Laser scanners on a mobile robot look out through an open slot between its chassis and its control cabinet. Four of these parts carry the cabinet across the slot.

- Datum: the upper face of the chassis plate, which is 6 mm thick with a 20.5 mm hole at each place. Under the plate lies a 5 mm flange of the chassis with 11 mm holes, and the bolts' heads bear on its underside.
- The cabinet's 2 mm floor sheet lies 51 mm above the datum, also with 20.5 mm holes. A square steel tube lies directly on the sheet.
- The part must locate the cabinet sideways on the chassis.
- An M10 bolt runs up the middle of each and clamps the stack with 15 kN.
- The four stand on a 460 × 320 mm rectangle. With the robot's arm stretched out, one sees up to 1 kN down or 500 N up.
- At most 40 mm wide, to hide little from the scanners.
- Dry indoor air; 600 a year.

The part is round and takes a central bolt, so it is turned and drilled from bright steel bar, then zinc plated.

The body is 36 mm across and 51 mm long. Its end faces press on the sheets outside their 20.5 mm holes, over about 630 mm², so the 15 kN clamp gives 24 MPa. The 500 N pull is small beside that clamp, and the joint stays shut.

A 20 mm spigot at each end locates the plates with 0.25 mm of play all round, so no separate dowels are needed. The lower one is 5 mm long in the 6 mm plate. The upper one is only 1.6 mm long: it must end below the 2 mm sheet's upper face, or it would lift the tube and take the clamp off the shoulder. The sheet may come 0.1 mm thin and the spigot 0.1 mm long, and a spigot of 1.9 mm would then stand 0.1 mm proud. The 1.6 mm leaves 0.2 mm in that worst case and still 0.6 mm of full diameter below the chamfer. Both have 1 mm chamfers for lowering the cabinet on. The 11 mm bore clears the bolt.

CAD program (build123d, mm):

```python
"""Post. z = 0 is the ground under the robot; the datum, the chassis plate's upper face, is at z = 204."""

import math
from types import SimpleNamespace as Sizes
from build123d import *

CLEARANCE = {3: 3.4, 4: 4.5, 5: 5.5, 6: 6.6, 8: 9, 10: 11}
LEAD_IN = 0.5
CABINET_Z = 255
POST = Sizes(x=230, d=36, bolt=10, spigot=20, spigots=(5, 1.6))  # its spigots locate it in the top plate, and the cabinet on it; the upper one ends below even a thin floor sheet's upper face
TUB = Sizes(length=811, half=135, flange=178, bottom=30, top=198, thick=5, bend=6, window=(84, 122), sill=118, screw_x=(-160, 40, 160), bulkhead_x=(-55, 55))
TOP_PLATE = Sizes(half=(317, 222), thick=6, corner=45)
TOP_Z = TUB.top + TOP_PLATE.thick


def outline(profile):
    """A turned profile's corners as (diameter, z, radius of the arc that leads there), with its chamfers worked in.
    A corner is (diameter, z), (diameter, z, chamfer) or (diameter, z, chamfer, radius)."""
    points = []
    for k, (d, z, *more) in enumerate(profile):
        if more and more[0]:
            for other in (profile[k - 1], profile[(k + 1) % len(profile)]):
                run = math.hypot((other[0] - d) / 2, other[1] - z)
                points.append((d + (other[0] - d) * more[0] / run, z + (other[1] - z) * more[0] / run, 0))
        else:
            points.append((d, z, more[1] if len(more) > 1 else 0))
    return points


def section(profile):
    """The half section of a turned piece, on the XZ plane."""
    points = outline(profile)
    with BuildSketch(Plane.XZ) as half:
        with BuildLine():
            for (d0, z0, _), (d1, z1, radius) in zip(points, points[1:] + points[:1]):
                if radius:
                    RadiusArc((d0 / 2, z0), (d1 / 2, z1), radius)
                else:
                    Line((d0 / 2, z0), (d1 / 2, z1))
        make_face()
    return half.sketch


def post_profile():
    bore, low, high = CLEARANCE[POST.bolt], TOP_Z - POST.spigots[0], CABINET_Z + POST.spigots[1]
    return [(bore, low, LEAD_IN), (POST.spigot, low, 1), (POST.spigot, TOP_Z), (POST.d, TOP_Z, LEAD_IN), (POST.d, CABINET_Z, LEAD_IN), (POST.spigot, CABINET_Z), (POST.spigot, high, 1), (bore, high, LEAD_IN)]


with BuildPart() as post:
    revolve(section(post_profile()), Axis.Z)

result = post.part
```
